Two sealed 6001 bearings (12 x 28 x 8) share one 28 mm bore in a drone motor's base. We need the piece that keeps their outer rings apart: 20 mm from face to face. The upper bearing sits against a lip, and a circlip closes the bore under the lower one.

A 16 mm spacer turns with the shaft in the middle, and the bearings' seals must not be rubbed. That spacer is 20 mm long too, and a screw in the shaft's end clamps both inner rings against it. The rotor's lift can pass from the lower outer ring through this piece to the upper one, at most 225 N. The piece stands still and lies behind the seals, so little spray gets there. It has to slide in by hand after the upper bearing. 1,600 a year.

A plain ring does this, turned from 6061 tube so that little is bored away. Both faces are cut square, because they line up the bearings. The length must match the turning spacer's within 0.02 mm: a difference beyond the bearings' small end play would put the clamping screw's pull on the balls and on this ring. An ordinary ±0.1 mm on each length is too wide, so the drawing has to give this limit.

The outside is 27.9 mm, so it slides into the 28 mm bore, and small 0.3 mm chamfers help it start. The bore is cut up to 0.03 mm under 28 mm to grip the bearings, so ±0.1 mm is too wide here as well: the drawing has to give ±0.05 mm, which keeps the ring at 27.95 mm or less. The 25 mm bore makes it touch only the rim of each outer ring, outside the seals, and leaves 4.5 mm all round the turning spacer.

The wall is 1.45 mm. Less the chamfer, the end face has about 95 mm², so 225 N presses with 2.4 MPa; steel would bring nothing but mass. It stands still behind the seals, so I leave it uncoated, which also keeps the 20 mm length as cut.

The model, in OpenSCAD:

```openscad
// Outer spacer.

$fn = 96;

BEARING_D = 28;
SPACER_L = 20;

OUTER_SPACER_D = BEARING_D - 0.1;
OUTER_SPACER_BORE = 25;
SPACER_EDGE = 0.3;

eps = 0.01;

// Cylinder standing on z = 0, with both rims chamfered.
module chamfered_cylinder(d, height, edge) {
    hull() {
        cylinder(d = d - 2 * edge, h = height);
        translate([0, 0, edge])
            cylinder(d = d, h = height - 2 * edge);
    }
}

difference() {
    chamfered_cylinder(OUTER_SPACER_D, SPACER_L, SPACER_EDGE);
    translate([0, 0, -eps])
        cylinder(d = OUTER_SPACER_BORE, h = SPACER_L + 2 * eps);
}
```
